- A small quadcopter lands on four of these, one under each motor.
- Each fixes by hand, without glue, in a 1.6 mm hole through a plastic floor 0.8 mm thick. A 0.2 mm chamfer widens the hole to 2 mm at the underside. The floor's underside is flat, about 5 mm across, and must stand 3.4 mm above the ground. From one side a slot for the leads, 1.5 mm wide, cuts into it to 1.8 mm from the hole's middle.
- Above the floor is a space 2.5 mm high, below the motor, where two 0.5 mm leads turn. Leave most of it free.
- Load: 5 N each when a hand leans on the aircraft; falls from 1.5 m onto hard floors.
- Must not mark furniture.
- 400,000 a year.

Cushioning, a clean touch on furniture and a push-in fixing in one piece point to silicone, pressed in a closed mould parted at the shoulder. The barb is an undercut, but it is soft enough to strip out.

The foot is 3.6 mm across and ends in a half-round tip, so it slides over carpet instead of catching. Its flat shoulder bears on the floor's underside: 5 N over a ring 3.6 mm outside and 2 mm inside, at the edge of the hole's chamfer, is 0.7 MPa. The load therefore goes into the plastic and never reaches the leads.

The neck fills the 1.6 mm hole. The barb above it is 2.4 mm across, which leaves 0.4 mm of hold all round, and it tapers to 1.2 mm to start in the hole. It stands only 0.8 mm high, so 1.7 mm stays free under the motor.

The part in FreeCAD (millimetres):

```python
"""Foot. Its shoulder bears on the plastic floor under the motor; only the barb stands inside."""

import math

import FreeCAD as App
import Part
from FreeCAD import Vector

POD_Z = 3.4
POD_FLOOR_T = 0.8
FOOT_D = 3.6
NECK_D, BARB_D, BARB_H = 1.6, 2.4, 0.8  # buttoned through the plastic floor
POD_FLOOR = POD_Z + POD_FLOOR_T

side = Part.makePolygon([
    Vector(0, 0, 0),
    Vector(0, 0, POD_FLOOR + BARB_H),
    Vector(NECK_D / 2 - 0.2, 0, POD_FLOOR + BARB_H),
    Vector(BARB_D / 2, 0, POD_FLOOR + 0.2),
    Vector(BARB_D / 2, 0, POD_FLOOR),
    Vector(NECK_D / 2, 0, POD_FLOOR),
    Vector(NECK_D / 2, 0, POD_Z),
    Vector(FOOT_D / 2, 0, POD_Z),
    Vector(FOOT_D / 2, 0, FOOT_D / 2),
])
r = FOOT_D / 2
tip = Part.Arc(
    Vector(r, 0, r),
    Vector(r * math.sqrt(0.5), 0, r - r * math.sqrt(0.5)),
    Vector(0, 0, 0),
).toShape()
profile = Part.Face(Part.Wire(side.Edges + [tip]))
foot = profile.revolve(Vector(0, 0, 0), Vector(0, 0, 1), 360)

result = foot
Part.show(result)
```
